- 10,000 a year, for the two rear hinges of a folding drone.
- It closes a hinge's spring cartridge from above and holds down a plastic cover over the hinge.
- Datum: the steel cam's outer face, which has a Ø2.7 mm hole. The hinge pin's M2.5 thread begins 1.5 mm below that face and is 5.5 mm deep.
- The cover's flat top lies 5 mm above the datum and has a Ø6.2 mm hole.
- The spring pulls on the thread with up to 143 N.
- It is in plain sight, outdoors, and must come off with a common screwdriver for service.

One screw has to do two jobs at two heights, so it has two shoulders. A Ø6 mm neck, 5 mm long, seats on the cam and takes the spring's pull. The Ø10.5 mm head above it only keeps the cover down, and however hard the cap is tightened, the neck stops it from crushing the plastic.

The M2.5 end is 6 mm long, which puts 4.5 mm into the pin, short of the end of its thread. The spring's pull makes a stress of 143 N / 3.4 mm² = 42 MPa. Tightening to 0.2 N m adds about 400 N, or 118 MPa. With the twist of tightening, that comes to about 190 MPa at worst, and soft 303 stainless steel yields at about 240 MPa, so no hardening is needed. That allows 303 stainless steel, which cuts freely on a lathe and, passivated, stays bright outdoors.

The head is 1.2 mm high with a chamfered rim. A slot 1 mm wide and 0.6 mm deep takes a flat screwdriver.

A small drop of low-strength thread lock on the M2.5 end keeps the cap from shaking loose in flight, and a screwdriver still undoes it. Keep the liquid off the cover, since it can crack the plastic.

The model, in CadQuery:

```python
"""Hinge cap. The slotted screw that retains a rear cartridge; z from the cam's outer face."""

import cadquery as cq

HINGE_CAP_D, HINGE_CAP_NECK, HINGE_CAP_H, SLOT_W, SLOT_DEPTH = 10.5, 5, 1.2, 1, 0.6

r, top = HINGE_CAP_D / 2, HINGE_CAP_NECK + HINGE_CAP_H

body = (
    cq.Workplane("XZ")
    .polyline([(0, -6), (0.95, -6), (1.25, -5.7), (1.25, 0), (3, 0), (3, HINGE_CAP_NECK), (r, HINGE_CAP_NECK), (r, top - 0.4), (r - 0.4, top), (0, top)])
    .close()
    .revolve(360, (0, 0), (0, 1))
)
slot = cq.Workplane("XY", origin=(0, 0, top)).rect(14, SLOT_W).extrude(-SLOT_DEPTH)

result = body.cut(slot)
```
